Background: the right ear of a toy cat for children from three up. It gets dropped, bent and pulled.

Place: the ear stands on a chord of the head's outline and points out 57 degrees from upright. Measure down along the chord from its middle, and out from it.

Requirements:
- The two head shells close on the root from front and back. Each has two ribs 1.3 mm thick, at 12 mm up and 7.5 mm down the chord.
- The ribs' notches are about 2.8 mm wide, from 7.2 mm inside the chord outward. They reach 9.65 mm forward and 11.65 mm back of the joint.
- A 3.6 mm pin, half in each shell, crosses the root at 7.5 mm down and 2 mm inside.
- It must stand 90 N pulled straight out.
- It must survive drops from 850 mm and leave no hard point.
- It may stand up to 35 mm out of the chord.
- Quantity: 100,000 a year.

A hard ear would be the first thing to snap in a drop, so this one is TPE, which bends and springs back. It is injection moulded.

The pull is taken twice. A flange 23 x 2.4 mm and 21 mm deep lies in the ribs' notches and stands about 3 mm proud of the root at front and back. A 3.8 mm hole takes the pin.

The root is about 14 mm thick and would sink as it cools. A tapered hollow 18 mm deep, open at the foot, thins it. The hollow is set toward the ear's upper side, away from the pin, and leaves about 4 mm of solid material beside the hole.

The ear stands 29.5 mm out of the chord and thins toward its tip. The front is dished, with a 1.5 mm blend round the edge.

CAD program (CadQuery, mm):

```python
"""Ear right. It is the left ear mirrored, so here x runs up the chord from its middle, y out from it and z forward."""

import cadquery as cq

EAR_RAKE = 0.05
EAR = [(-7, -19.6, 17.3, 1.08), (-4, -18.5, 17.4, 1.06), (2, -15.8, 17.2, 1), (12.5, -8, 17.1, 0.74), (22.9, 1.8, 16.7, 0.46), (26.5, 6.3, 16.2, 0.35), (28.6, 9.8, 15.2, 0.22), (29.5, 12.2, 13.6, 0.06)]
EAR_SECTION = [(0, 0), (0.09, 2.5), (0.35, 4.1), (0.7, 5.8), (0.93, 5.6), (1, 0), (0.94, -7), (0.7, -7.8), (0.35, -5.3), (0.09, -2.8)]  # share of the width, forward
EAR_DISH = [(0.1, [(0, 10.5), (6, 10.5), (7.5, 16.5)]), (0.9, [(-5.5, 8), (8.5, 8.5), (10.5, 21.5)]), (2.8, [(-10, 6), (10.5, 6.5), (12, 25)]), (7.2, [(-17, 4), (13, 4), (14, 31)])]
EAR_BLEND = 1.5


def ear_form():
    """The left ear before it is dished: x along the chord, downward, y out from it, z forward."""
    rings = []
    for out, low, high, share in EAR:
        points = [cq.Vector(-low - along * (high - low), out, forward * share - EAR_RAKE * out) for along, forward in EAR_SECTION]
        rings.append(ring(points))
    return cq.Solid.makeLoft(rings)


def ring(points):
    return cq.Wire.assembleEdges([cq.Edge.makeSpline(points, periodic=True, parameters=list(range(len(points) + 1)))])


EAR_FLANGE_X, EAR_FLANGE_T, EAR_FLANGE_Z, EAR_RIBS = (-14, 9), 2.4, (-11.5, 9.5), (-12, 7.5)  # both ribs of each shell hold the flange, before and behind
EAR_PIN_AT, EAR_PIN_D = (EAR_RIBS[1], -2), 3.6  # half of the pin stands in each shell
EAR_CORE = [(EAR[0][0], -6, -1.6, 9.5, 3.3), (11, -8.5, -2.7, 3.5, 1)]  # out, middle (along, forward), half width, half thickness


def ear_root():
    """The flange that lies in the notches of the head's ribs."""
    (x0, x1), (z0, z1) = EAR_FLANGE_X, EAR_FLANGE_Z
    return cq.Workplane("XY").box(x1 - x0, EAR_FLANGE_T, z1 - z0, centered=False).translate((x0, EAR[0][0], z0))


def ear_core():
    """The hollow in the ear's thick root."""
    ellipses = [
        cq.Wire.makeEllipse(wide, thick, cq.Vector(x, out, z), cq.Vector(0, -1, 0), cq.Vector(1, 0, 0))
        for out, x, z, wide, thick in EAR_CORE
    ]
    return cq.Solid.makeLoft(ellipses, True)


def dish_ring(z, corners):
    """A three-cornered level of the ear's dish, with full sides and round corners."""
    corners, points = [cq.Vector(-along, out, z) for along, out in corners], []
    middle = (corners[0] + corners[1] + corners[2]) * (1 / 3)
    for a, b in zip(corners, corners[1:] + corners[:1]):
        outward = (b - a).cross(cq.Vector(0, 0, -1)).normalized()
        points += [a + (a - middle).normalized() * 0.3, *(a + (b - a) * share + outward for share in (0.15, 0.5, 0.85))]
    return ring(points[2:] + points[:2])


def make_ear_left():
    dish = cq.Solid.makeLoft([dish_ring(*level) for level in EAR_DISH])
    ear = cq.Workplane(obj=ear_form()).cut(cq.Workplane(obj=dish))
    skin = max(ear.faces().vals(), key=lambda f: f.Area())
    rim = [edge for wire in skin.innerWires() for edge in wire.Edges()]
    ear = ear.newObject(rim).fillet(EAR_BLEND)
    pin_hole = cq.Workplane("XY").moveTo(*EAR_PIN_AT).circle((EAR_PIN_D + 0.2) / 2).extrude(12, both=True)
    return ear.union(ear_root()).cut(cq.Workplane(obj=ear_core())).cut(pin_hole)


result = make_ear_left().mirror("YZ")
```
